This piece joins a paint robot's upright arm to its shoulder drive. Datum: shoulder axis and middle plane, with "up" along the arm.
- Left: reducer output 170 mm across, seated 120 mm from the middle, nine M12 on a 124 mm circle.
- Right: ball bearing 150 × 190 × 20, inner face 100 mm from the middle. It steadies a crank that swings inside the hub and is put in from below, with its rod. A second reducer, to the right of the bearing, turns the crank.
- Above: arm face at 262 mm; M12 at 100 mm either side and 40 and 110 mm fore and aft; 10 mm dowels 110 mm either side.
- Carries two buffers, 64 × 45 × 50, that stop the crank at 131 mm radius, 96 mm right of the middle, 82° above and below the rearward line.
- Lands flat on the turret's buffers, 116 mm either side: in front 178 up, 115 ahead; at the rear 156 up, 143 behind, on a plane that leans out 8.5° upward.
- Turret walls leave 308 mm of width.
- Cables and an air hose run up through the middle, beside the rod. A 62 × 8 mm cap in the left seat keeps the reducer's grease in. With the arm upright, an 8 mm gauge hole, 85 mm behind and 115 mm up, meets one in the right turret wall.
- Peak torque 4,000 N m; 300 a year.

The crank has to enter from below and swing inside, so the hub can't be a closed drum. I make it two thick cheeks, 176 mm apart inside and 290 over all, joined at the top and left open below and behind. A window in front gives access.

Ductile iron takes the many M12 threads and the buffer blows, and one core forms the whole inside. Behind the reducer's seat 32 mm of metal remains, enough for threads 21 mm deep. At 4,000 N m each outer arm bolt sees about 4,000 × 0.11/0.0548 = 8 kN.

The front is flat and the back slopes to match, so the turret's buffers are met squarely. Solid lugs back the crank's buffers, beside a pocket for its fingers. All fits are milled from three sides: left, right and top. The bearing's bore is H7, so its outer ring can slide to its own depth and doesn't fight the reducers.

The model, in CadQuery:

```python
"""Shoulder hub."""

import math
import cadquery as cq

DRAFT, LEAD_IN = 1.2, 0.5
SLOPE = math.tan(math.radians(DRAFT))
THREAD_PITCH = {3: 0.5, 4: 0.7, 5: 0.8, 6: 1, 8: 1.25, 10: 1.5, 12: 1.75, 16: 2, 20: 1.5, 24: 2}
TAP_DRILL = {3: 2.5, 4: 3.3, 5: 4.2, 6: 5, 8: 6.8, 10: 8.5, 12: 10.2, 16: 14, 20: 18.5, 24: 22}
CLEARANCE = {3: 3.4, 4: 4.5, 5: 5.5, 6: 6.6, 8: 9, 10: 11, 12: 13.5, 16: 18}
ZERO_2 = (85, 115)
ARM_HALF = 145
ARM_DEEP = 155
HUB_R = 115
HUB_WINDOW = 88
HUB_SEAT = 120
HUB_TOP = 262
HUB_BROW, HUB_BROW_R, HUB_RING, HUB_HOLES_Z, HUB_HOLES_HALF = 38, 20, (46, 5), 82, 64  # the window's upper edge and corners; the ring inside it; the holes over it
CARRIER_D = 170
CARRIER_BOLTS = 124
CRANK_BEARING = (150, 190, 20)
BUFFER = (64, 45, 50)
CRANK_STOP_X, CRANK_STOP_R, CRANK_STOP_ANGLE, CRANK_POCKET = 96, 131, 82, (107, 160, 131)  # the pocket's radii, and its floor
ARM_CLAMP = (-23, 34)


def up(z):
    return cq.Workplane("XY", origin=(0, 0, z))


def right(x):
    return cq.Workplane("YZ", origin=(x, 0, 0))


def left(x):
    return cq.Workplane(cq.Plane(origin=(-x, 0, 0), xDir=(0, -1, 0), normal=(-1, 0, 0)))


def polar(r, angle):
    return r * math.cos(math.radians(angle)), r * math.sin(math.radians(angle))


def both(points):
    """Points and their mirror images."""
    return [(side * x, y) for x, y in points for side in (1, -1)]


def belt(at, circles, inset=0):
    """A line laid anticlockwise round circles (x, y, r); a negative r is a hollow corner."""
    circles = [(x, y, r - inset) for x, y, r in circles]
    normals = []
    for (xa, ya, ra), (xb, yb, rb) in zip(circles, circles[1:] + circles[:1]):
        dx, dy = xb - xa, yb - ya
        normals.append(math.degrees(math.atan2(dy, dx) - math.acos((ra - rb) / math.hypot(dx, dy))))
    line = at
    for k, (x, y, r) in enumerate(circles):
        first, last = normals[k - 1], normals[k]
        sweep = (last - first) % 360 - (360 if r < 0 else 0)
        start, middle, end = [(x + dx, y + dy) for dx, dy in (polar(r, first + sweep * t) for t in (0, 0.5, 1))]
        line = line.lineTo(*start) if k else line.moveTo(*start)
        line = line.threePointArc(middle, end)
    return line.close()


def corners(points):
    """The circles that round an anticlockwise polygon of corners (x, y, r)."""
    circles = []
    for k, (x, y, r) in enumerate(points):
        here = cq.Vector(x, y, 0)
        a, b = [(cq.Vector(*points[i % len(points)][:2], 0) - here).normalized() for i in (k - 1, k + 1)]
        centre = here + (a + b).normalized() * (r / math.sin(math.acos(a.dot(b)) / 2))
        circles.append((centre.x, centre.y, math.copysign(r, b.cross(a).z)))
    return circles


def oblong(x0, x1, y0, y1, r):
    return corners([(x0, y0, r), (x1, y0, r), (x1, y1, r), (x0, y1, r)])


def tapped(size, thread, through=False):
    """Drill, thread, depth of thread and depth of drill, as cboreHole takes them."""
    pitch = THREAD_PITCH[size]
    return TAP_DRILL[size], size, thread + (2.5 * pitch if through else 0), thread + (5 if through else 3) * pitch


def beside_stop(side, angle, points):
    """Points (along the radius, across it) about a buffer of the crank that stands at an angle from the rear; side is 1 for the upper one."""
    c, s = polar(1, side * angle)
    return [(r * c - side * across * s, r * s + side * across * c, 3) for r, across in points[::side]]


def hub_lug(side):  # behind the crank's buffers
    x, seat = CRANK_STOP_X - BUFFER[0] / 2, BUFFER[2] / 2
    outline = beside_stop(side, CRANK_STOP_ANGLE, [(98, seat), (154, seat), (140, seat + 40), (82, seat + 40)])
    return belt(right(x), corners(outline)).extrude(CRANK_POCKET[2] - x)


def hub_skin():
    rear = [(HUB_R + 2, 0, 1), (141, 130, 30), (153, 212, 40), (ARM_DEEP + 2, 236, 40), (ARM_DEEP + 2, HUB_TOP + 5, 5)]  # it comes down flat on the rear buffers
    upper = corners([*rear, (-146, HUB_TOP + 5, 5), (-146, 228, 10), (-HUB_R - 2, 214, 12), (-HUB_R - 2, 0, 1)])[1:-1]
    outline = [(0, 0, HUB_R + 2), *upper]
    sections = [belt(right(x), outline, abs(x) * SLOPE).val() for x in (-ARM_HALF, 0, ARM_HALF)]
    return cq.Workplane(obj=cq.Solid.makeLoft(sections, True))


ARM_THROAT = oblong(-78, 78, -104, 144, 10)  # the way for rod and cables


def crank_pocket():  # the crank's fingers swing in a pocket between their buffers
    inner, outer, floor = CRANK_POCKET
    x = HUB_WINDOW - 30
    depth = floor - x
    lower, upper = [beside_stop(side, CRANK_STOP_ANGLE, [(outer + 10, BUFFER[2] / 2), (inner - 30, BUFFER[2] / 2)]) for side in (-1, 1)]
    fan = [p[:2] for p in (*lower, (outer + 10, -outer, 0), (outer + 10, outer, 0), *upper)]
    corner = [(60, 60), (outer, 60), (outer, 128), (105, 128), (105, 145), (60, 145)]
    return (
        right(x).polyline(fan).close().extrude(depth)
        .intersect(right(x).circle(outer).extrude(depth))
        .union(right(x).polyline(corner).close().extrude(depth))
        .cut(right(x).circle(inner).extrude(depth))
    )


def hub_room():
    room = belt(right(0), corners([(-104, -165, 5), (175, -165, 5), (175, 226, 5), (80, 226, 5), (80, 140, 5), (-104, 140, 5)])).extrude(HUB_WINDOW, both=True)
    window = belt(cq.Workplane("XZ", origin=(0, -90, 0)), oblong(-HUB_WINDOW, HUB_WINDOW, -165, HUB_BROW, HUB_BROW_R)).extrude(45)
    ring_r, ring_height = HUB_RING
    ring = cq.Solid.makeCone(ring_r, ring_r - ring_height, ring_height, cq.Vector(-HUB_WINDOW, 0, 0), cq.Vector(1, 0, 0))
    box = belt(up(138), oblong(-132, 132, -104, 122, 14)).extrude(HUB_TOP - 28 - 138).faces("|Z").edges().fillet(6)
    throat = belt(up(120), ARM_THROAT).extrude(HUB_TOP - 105)
    crank_way = right(HUB_WINDOW - 2).circle(172 / 2).extrude(ARM_HALF + 10 - (HUB_WINDOW - 2))
    return room.union(window).cut(cq.Workplane(obj=ring)).union(box).union(throat).union(crank_way).union(crank_pocket())


ARM_BOLTS, ARM_DOWELS = both([(100, y) for y in (-110, -40, 40, 110)]), [(110, 0), (-110, 0)]
TOOLING = [(-80, 100), (95, 80), (-68, 127), (60, 125)]
CRANK_SEAT = HUB_SEAT - CRANK_BEARING[2]

skin, room = hub_skin(), hub_room()
for side in (1, -1):
    skin = skin.union(hub_lug(side))
    room = room.cut(hub_lug(side))
hub = skin.cut(room)

# arm face
hub = hub.cut(up(HUB_TOP).center(0, 5).box(300, 312, 6, centered=(True, True, False)), clean=False)

# arm bolts and dowels
hub = hub.copyWorkplane(up(HUB_TOP)).pushPoints(ARM_BOLTS).cboreHole(*tapped(12, 28, True), clean=False)
hub = hub.copyWorkplane(up(HUB_TOP)).pushPoints(ARM_DOWELS).hole(10, 15, clean=False)

# carrier seat and grease plug
seat_r, eye_r = CARRIER_D / 2, 62 / 2
eye_end = -HUB_WINDOW + HUB_RING[1] + 1
carrier_side = (
    cq.Workplane("XY")
    .polyline([
        (-ARM_HALF, 0), (-ARM_HALF, seat_r + LEAD_IN), (-ARM_HALF + LEAD_IN, seat_r), (-HUB_SEAT, seat_r),
        (-HUB_SEAT, eye_r + LEAD_IN), (-HUB_SEAT + LEAD_IN, eye_r), (eye_end, eye_r), (eye_end, 0),
    ])
    .close()
    .revolve(360, (0, 0, 0), (1, 0, 0))
)
hub = hub.cut(carrier_side, clean=False)

# locating holes for a paint hose guide
front = cq.Workplane("XZ", origin=(ARM_CLAMP[0], -HUB_R - 2, HUB_HOLES_Z))
hub = hub.copyWorkplane(front).pushPoints(both([(HUB_HOLES_HALF, 0)])).hole(10, 8, clean=False)

# carrier bolts
hub = hub.copyWorkplane(left(HUB_SEAT)).polarArray(CARRIER_BOLTS / 2, 0, 360, 9).cboreHole(*tapped(12, 21), clean=False)

# crank bearing and crank way
bearing_r = CRANK_BEARING[1] / 2  # H7: the ring slides to its own depth between the two reducers
way_end = HUB_WINDOW - 1
crank_side = (
    cq.Workplane("XY")
    .polyline([
        (ARM_HALF, 0), (ARM_HALF, bearing_r + LEAD_IN), (ARM_HALF - LEAD_IN, bearing_r), (CRANK_SEAT - 1, bearing_r),
        (CRANK_SEAT - 1, bearing_r - 5), (way_end, bearing_r - 5), (way_end, 0),
    ])
    .close()
    .revolve(360, (0, 0, 0), (1, 0, 0))
)
hub = hub.cut(crank_side, clean=False)

# buffers
for side in (1, -1):
    stop = (
        cq.Location(cq.Plane.named("YZ"))
        * cq.Location((0, 0, 0), (0, 0, 1), side * CRANK_STOP_ANGLE)
        * cq.Location((CRANK_STOP_R, side * BUFFER[2] / 2, CRANK_STOP_X))
        * cq.Location((0, 0, 0), (1, 0, 0), side * 90)
    )
    hub = hub.copyWorkplane(cq.Workplane(cq.Plane(stop))).cboreHole(*tapped(8, 19), clean=False)

# gauge hole, axis 2
hub = hub.copyWorkplane(right(ARM_HALF)).pushPoints([ZERO_2]).hole(8, ARM_HALF - HUB_WINDOW + 2, clean=False)

# tooling holes
hub = hub.copyWorkplane(right(ARM_HALF)).pushPoints(TOOLING).hole(CLEARANCE[8], ARM_HALF - HUB_WINDOW + 1, clean=False)
hub = hub.copyWorkplane(left(ARM_HALF)).pushPoints([(-y, z) for y, z in TOOLING]).hole(CLEARANCE[8], ARM_HALF - HUB_WINDOW + 1, clean=False)

result = hub
```
